We need the piece that joins two hollow aluminium rails at each corner of a HEPA filter frame and gives the filter's retaining screws something to bite in.

- **Rails:** 35 mm high, mitred, meeting at 90°. Each has a chamber 9 mm wide and 32 mm high, centred in the height, behind a 1.5 mm outer wall. The chambers run on well past the corner.
- **Screws:** two M3 per corner, square to the long rail's outer face, through 3.4 mm holes. They sit 6.5 and 28.5 mm from the short rail's outer face, 10.5 mm below mid-height. Their tips reach 6.7 mm in from the long rail's outer face.
- **Hands:** two corners of each frame mirror the other two.
- **Load:** the compressed gasket pushes the filter out across the screws, an estimated 400 N over eight, so 50 N each.
- **Surroundings:** clean room air, 5 to 40 °C.
- **Quantity:** four per frame, 3,000 frames a year: 12,000.

The rail's 1.5 mm wall would give an M3 screw only three threads, so the key has to carry the thread as well as join the corner.

It is an L of constant section, so I slice it from an extruded 6063-T6 angle, then drill, tap and tumble it. At 8.7 x 31.7 mm it fills the 9 x 32 mm chamber with 0.15 mm of play on each face, enough to slide in with adhesive. The screws then engage 6.7 - 1.65 = about 5 mm, or ten threads. Mean bearing pressure is 50 / (3 x 5) = 3.3 MPa.

Each leg is 40 mm over the corner, which carries the one along the long rail 13 mm past the farther screw.

There are four tapped holes although each corner uses two. The rows lie 10.5 mm above and below the middle, so the same key, turned over, fits the mirrored corner. A single row would need left and right keys. The holes nearest the corner run into the other leg and stop 10 mm deep, well beyond the screw tips.

CAD program (build123d, mm):

```python
"""Corner key. The origin is at mid-height where the chambers' centre lines cross, 6 mm in from both rails' outer faces; x points out through the long rail's outer face, y through the short rail's."""

from build123d import *

LENGTH = 1175
DEPTH = 170
EDGE = 9  # screws from the ends of the steel tab under their heads
TAB_L = 40
TAB_TOP = 156
TAB_SCREW, TAB_PITCH, TAB_Y = (TAB_TOP + DEPTH) / 2, TAB_L - 2 * EDGE, (LENGTH - TAB_L) / 2
TAB_SCREWS = [(TAB_SCREW, end * TAB_Y + side * TAB_PITCH / 2) for end in (-1, 1) for side in (-1, 1)]  # they run on into the filter's corner keys
FILTER_L = 1170
FILTER_H = 35
FILTER_MIDDLE = DEPTH - FILTER_H / 2
RAIL_BOX = 12
RAIL_WALL = 1.5
CHAMBER_W, CHAMBER_H = RAIL_BOX - 2 * RAIL_WALL, FILTER_H - 2 * RAIL_WALL
KEY_LEG, KEY_T, KEY_H, KEY_THREAD, KEY_TAP = 40, CHAMBER_W - 0.3, CHAMBER_H - 0.3, 3, 10
KEY_SCREWS = [(y - (FILTER_L - RAIL_BOX) / 2, row * (down - FILTER_MIDDLE)) for down, y in TAB_SCREWS[2:] for row in (-1, 1)]  # two rows, for left and right corners

with BuildPart() as key:
    with BuildSketch(), Locations((KEY_T / 2, KEY_T / 2)):
        Rectangle(KEY_LEG, KEY_T, align=Align.MAX)
        Rectangle(KEY_T, KEY_LEG, align=Align.MAX)
    extrude(amount=KEY_H / 2, both=True)
    with Locations(Plane.YZ.offset(KEY_T / 2)), Locations(*KEY_SCREWS):
        Hole(KEY_THREAD / 2, KEY_TAP)

result = key.part
```
